- Job: roof of a quadcopter's body, on which a battery and an action camera are strapped, 0.3 kg together. Thrust presses them down with up to 19 N, spread about the middle.
- Datum: craft centre, x left, y aft, z up from the plate's underside.
- Rests on eight M3 standoffs at (±12, -68), (±14.3, -29.5), (±14.3, 29.5) and (±9.8, 72).
- Two upright camera plates, 1.5 mm thick, end in tabs 5.6 mm long at x ±10.25, y -60.4 and -38.4.
- The camera pivots at y -53.5, z -11. Its 12 mm lens reaches 12 mm ahead and tilts 40° up.
- Propellers sweep at this level: radius 63.5 about (±83.9, ±71.2).
- The battery's two wires, 3.4 mm thick, rise into this level from y 74 aft, within 4 mm of the middle.
- Crashes are frequent, and every gram counts.
- The router takes no carbon or glass-epoxy laminate.
- 2,000 a year.

Weight and crashes decide the material. PA6-GF30 has about half the density of aluminium and bends well before it cracks. Nylon grows as it takes up moisture, by about 0.3% or 0.4 mm between the end screws, so the sheet is left in room air to settle before it is routed. The load bends the plate hardest across the rear middle standoffs, where windows and holes leave 18.2 mm of width. As a clamped beam 59 mm long and 2 mm thick it sees 19 x 59 / 12 / 12.1 = 8 MPa, against about 140 in bending. A hard crash can still break it, and the nose screws leave the least width, 5.1 mm to a side.

At the nose the plate is 16.1 mm to a side, 4.3 mm inside the propellers' sweep. It widens to 18.6 mm only round the middle screws, where the discs are further off. The front edge is notched, because the lens rim rises into this level at 40°, and the tail edge for the battery's wires.

The tab slots are 0.25 mm larger than the tabs each way, with round reliefs in the corners, since a cutter leaves no square ones. The windows save weight, and their 1.1 mm corners suit a 2 mm cutter. The slots are 1.75 mm wide and their reliefs 0.6 mm in radius, so they take a 1 mm cutter.

The model, in FreeCAD:

```python
"""Top plate."""

import math

import FreeCAD as App
import Part
from FreeCAD import Vector

SIDES = (1, -1)
PLATE_T = 2
CHEEK_T = 1.5
CORNER_R = 1.1  # just over the 2 mm cutter's radius
NOSE_POST, FRONT_POST, REAR_POST, TAIL_POST = (12, -68), (14.3, -29.5), (14.3, 29.5), (9.8, 72)
M3_HOLE = 3.2
TOP_EDGE = [(2.5, -56), (6.7, -60.5), (6.7, -66.5), (10.8, -72.2), (14.8, -72.2), (16.1, -70.7), (16.1, -58), (14.5, -56),
            (14.5, -42.5), (16.1, -39.8), (16.1, -36.8), (18.6, -33.7), (18.6, -25.7), (16.1, -22.8), (16.1, 22.8), (18.6, 25.7),
            (18.6, 33.2), (16.1, 36), (16.1, 46), (13.3, 49.5), (13.3, 73.5), (10.3, 76.5), (7, 76.5), (2.4, 71.5), (2.4, 69), (1, 67.5)]
TOP_HEXAGON = [(0, -11.3), (6.2, -7.3), (6.2, 0.7), (0, 4.7)]
TOP_OVAL = [(1.5, -44.3), (3.8, -39.5), (3.8, -32.3), (1.5, -27.4)]
TOP_WINDOWS = [[(5, -51.8), (8.7, -51.8), (8.7, -48.5), (5.8, -44), (3.2, -49)],
               [(2, -21.5), (6.8, -24.4), (10.2, -22), (10.2, -13.7), (7.7, -11.8), (2, -16)],
               [(7.7, 5.5), (10.2, 7.3), (10.2, 12.7), (4.8, 17.7), (2, 15), (2, 9.7)],
               [(7.3, 23.3), (8.8, 25), (8.8, 30), (7.7, 32), (7.7, 40.5), (3.7, 44.8), (2.5, 43.3), (2.5, 28)],
               [(5.2, 49.3), (6.9, 50.8), (6.9, 58), (4.6, 59.8), (2.4, 58), (2.4, 52)]]
CAMERA_W = 19
TAB_Y = (-60.4, -38.4)
TAB_W = 5.6
TAB_PLAY = 0.25
RELIEF_R = 0.6
CHEEK_X = (CAMERA_W + CHEEK_T) / 2


def pair(*points):
    """Points on the left, and their twins on the right."""
    return [(s * x, y) for x, y in points for s in SIDES]


def both_halves(half):
    return half + [(-x, y) for x, y in reversed(half) if x]


def prism(edges):
    """A closed profile, extruded through the plate's thickness."""
    return Part.Face(Part.Wire(edges)).extrude(Vector(0, 0, PLATE_T))


def outline(points, radius=CORNER_R):
    """A polygon with rounded corners."""
    corners = [Vector(x, y, 0) for x, y in points]
    arcs = []
    for before, corner, after in zip(corners[-1:] + corners[:-1], corners, corners[1:] + corners[:1]):
        u = (before - corner).normalize()
        v = (after - corner).normalize()
        half_angle = u.getAngle(v) / 2
        setback = radius / math.tan(half_angle)
        middle = corner + (u + v).normalize() * (radius / math.sin(half_angle) - radius)
        arcs.append((corner + u * setback, middle, corner + v * setback))
    edges = []
    for arc, following in zip(arcs, arcs[1:] + arcs[:1]):
        edges.append(Part.Arc(*arc).toShape())
        edges.append(Part.LineSegment(arc[2], following[0]).toShape())
    return prism(edges)


def tab_slots():
    """Slots for the camera plates, with a relief for the cutter at each corner."""
    w, length = CHEEK_T + TAB_PLAY, TAB_W + TAB_PLAY
    x, y, r = w / 2, length / 2, RELIEF_R
    reliefs = [
        (Vector(x, y, 0), Vector(x + r, y - r, 0), Vector(x, y - 2 * r, 0)),
        (Vector(x, -y + 2 * r, 0), Vector(x + r, -y + r, 0), Vector(x, -y, 0)),
        (Vector(-x, -y, 0), Vector(-x - r, -y + r, 0), Vector(-x, -y + 2 * r, 0)),
        (Vector(-x, y - 2 * r, 0), Vector(-x - r, y - r, 0), Vector(-x, y, 0)),
    ]
    edges = []
    for arc, following in zip(reliefs, reliefs[1:] + reliefs[:1]):
        edges.append(Part.Arc(*arc).toShape())
        edges.append(Part.LineSegment(arc[2], following[0]).toShape())
    slot = prism(edges)
    return [slot.translated(Vector(px, py, 0)) for px, py in pair(*((CHEEK_X, ty) for ty in TAB_Y))]


plate = outline(both_halves(TOP_EDGE))
cutouts = [outline(both_halves(TOP_HEXAGON)), outline(both_halves(TOP_OVAL))]
for window in TOP_WINDOWS:
    for s in SIDES:
        cutouts.append(outline([(s * x, y) for x, y in window]))
cutouts += tab_slots()
for x, y in pair(NOSE_POST, FRONT_POST, REAR_POST, TAIL_POST):
    cutouts.append(Part.makeCylinder(M3_HOLE / 2, PLATE_T, Vector(x, y, 0)))

result = plate.cut(cutouts)
Part.show(result)
```
